A drone's nacelle takes cooling air through a flush opening in its side. This part sits behind the opening and leads the air inward. Datum: the opening's front tip, and the nacelle's middle plane.

- Opening: 79 mm long, 4.5 mm high at the front, widening to 34 mm at the rear, in a 0.95 mm ASA skin. The skin's outer face is 40 mm from the middle plane at the tip and 68 mm at the rear.
- About 4 L/s must pass, at no more than some 10 m/s, and leave toward the rear.
- From 12 to 22 mm aft the part crosses a frame, through a slot 19 mm high that reaches in to 38 mm from the middle plane.
- From 32 mm aft a battery reaches out to 40 mm.
- Sun and vibration. Forty a year, two in each aircraft.

4 L/s at 10 m/s needs 400 mm². At the rear the opening is 34 mm high, so the floor has to lie about 13 mm behind the skin there. It starts just under the skin at the tip, 38 mm from the middle plane, and is 54 mm from it at the rear. That is a flat ramp, with a single step at the tip, about 2 mm down from the skin's outer face, and its underside clears the battery by over 3 mm.

The side walls are 3 mm thick and follow the opening's outline. Their tops are shaped to the inside of the skin, less a glue line, and serve as the bonding face. In the frame's slot they still have room above and below. The rear wall is cut away, so that the air runs on aft.

I print it in ASA, the skin's own material, so one adhesive suits both. The 1.2 mm floor lies flat on the bed, and the walls rise from it without support.

The part in CadQuery (millimetres):

```python
"""Left inlet duct. A flush inlet, bonded behind its opening; drawn on its floor.

In the tables the opening's front tip is at x = 440, and y counts from the nacelle's middle plane. The result is laid down:
X runs aft along the floor, Z out of the nacelle, and the origin is on the floor's upper face at the tip, 38 mm from the middle plane.
"""

import math
import cadquery as cq

COWL = 0.95
DRAFT = 2
SKIRT = 4  # the room in a shell runs on past its rim
NACELLE = [(394, 31, 411), (430, 45, 404), (480, 62, 391), (540, 74, 379), (610, 79, 374), (860, 79, 374), (950, 74, 375),
           (1030, 61, 376), (1090, 45, 376), (1130, 29, 376), (1146, 18, 376), (1153, 10, 376)]
INLET = [(440, 378.5), (480, 383), (519, 392), (519, 358), (480, 368), (440, 374)]
INLET_FLOOR = ((440, 38), (519, 54))


def faired(rows, share):
    """The row at a share of the way along a curve that passes through the rows and never overshoots them."""
    steps = [math.hypot(b[0] - a[0], max(abs(v - u) for u, v in zip(a[1:], b[1:]))) for a, b in zip(rows, rows[1:])]
    rates = [[(v - u) / h for u, v in zip(a, b)] for a, b, h in zip(rows, rows[1:], steps)]
    slopes = [rates[0], *([2 * p * q / (p + q) if p * q > 0 else 0 for p, q in zip(a, b)] for a, b in zip(rates, rates[1:])), rates[-1]]
    s, i = share * sum(steps), 0
    while i < len(steps) - 1 and s > steps[i]:
        s, i = s - steps[i], i + 1
    t, h = s / steps[i], steps[i]
    return [(1 + 2 * t) * (1 - t) ** 2 * a + t * (1 - t) ** 2 * h * p + t * t * (3 - 2 * t) * b + t * t * (t - 1) * h * q
            for a, b, p, q in zip(rows[i], rows[i + 1], slopes[i], slopes[i + 1])]


def share_at(rows, x):
    low, high = 0, 1
    for _ in range(30):
        middle = (low + high) / 2
        low, high = (middle, high) if faired(rows, middle)[0] < x else (low, middle)
    return low


def sloped(rows, share):
    a, b = faired(rows, share - 0.0005), faired(rows, share + 0.0005)
    return faired(rows, share), [(q - p) / (b[0] - a[0]) for p, q in zip(a, b)]


def shares(start, end, count):
    """Section places that lie closer toward both ends."""
    return [start + (end - start) * (i / (count - 1) - 0.115 * math.sin(2 * math.pi * i / (count - 1))) for i in range(count)]


def cowl_row(x, wall):
    """Station, radius and centre of a nacelle, a wall inside its skin."""
    (_, radius, centre), (_, rate, rise) = sloped(NACELLE, share_at(NACELLE, x))
    top, bottom = centre + radius - wall * math.hypot(1, rise + rate), centre - radius + wall * math.hypot(1, rise - rate)
    return x, (top - bottom) / 2, (top + bottom) / 2


def cowl_section(row):
    """Each half is one arc, a little short of a half circle, for draft."""
    x, radius, centre = row
    return (
        cq.Workplane("YZ", origin=(x, 0, 0))
        .moveTo(0, centre - radius)
        .threePointArc((radius * math.tan(math.radians(45 - DRAFT / 2)), centre), (0, centre + radius))
        .lineTo(-SKIRT, centre + radius)
        .lineTo(-SKIRT, centre - radius)
        .close()
        .val()
    )


def cowl_half(wall):
    sections = [cowl_section(cowl_row(faired(NACELLE, share)[0], wall)) for share in shares(0, 1, 32)]
    return cq.Workplane(obj=cq.Solid.makeLoft(sections))


def inlet_outline(margin=0):
    outline = (
        cq.Workplane("XY")
        .moveTo(*INLET[0])
        .threePointArc(INLET[1], INLET[2])
        .lineTo(*INLET[3])
        .threePointArc(INLET[4], INLET[5])
        .close()
        .val()
    )
    outline = outline.fillet2D(1.8, outline.Vertices())
    if margin:
        outline = outline.offset2D(margin, "arc")[0]
    return cq.Sketch().face(outline)


def inlet_floor():
    (x0, y0), (x1, y1) = INLET_FLOOR
    return cq.Plane(origin=(x0, y0, INLET[0][1]), xDir=(x1 - x0, y1 - y0, 0), normal=(y0 - y1, x1 - x0, 0))


def outside_floor(offset=0):
    """The room on the outer side of the floor."""
    return cq.Workplane(inlet_floor()).workplane(offset=offset).box(400, 400, 150, centered=(True, True, False))


recess = (
    cq.Workplane("XZ")
    .placeSketch(inlet_outline())
    .extrude(-100)
    .union(
        cq.Workplane("XY", origin=(INLET[2][0], 0, INLET[3][1] + 0.5))
        .box(12, 100, INLET[2][1] - INLET[3][1] - 1, centered=(True, False, False))
    )
    .intersect(outside_floor())
)

duct = (
    cq.Workplane("XZ")
    .placeSketch(inlet_outline(3))
    .extrude(-100)
    .intersect(outside_floor(-1.2))
    .intersect(cowl_half(COWL + 0.15))
    .cut(recess)
)

laid = cq.Workplane(obj=duct.val().moved(cq.Location(inlet_floor()).inverse))

result = laid.mirror("XZ")
```
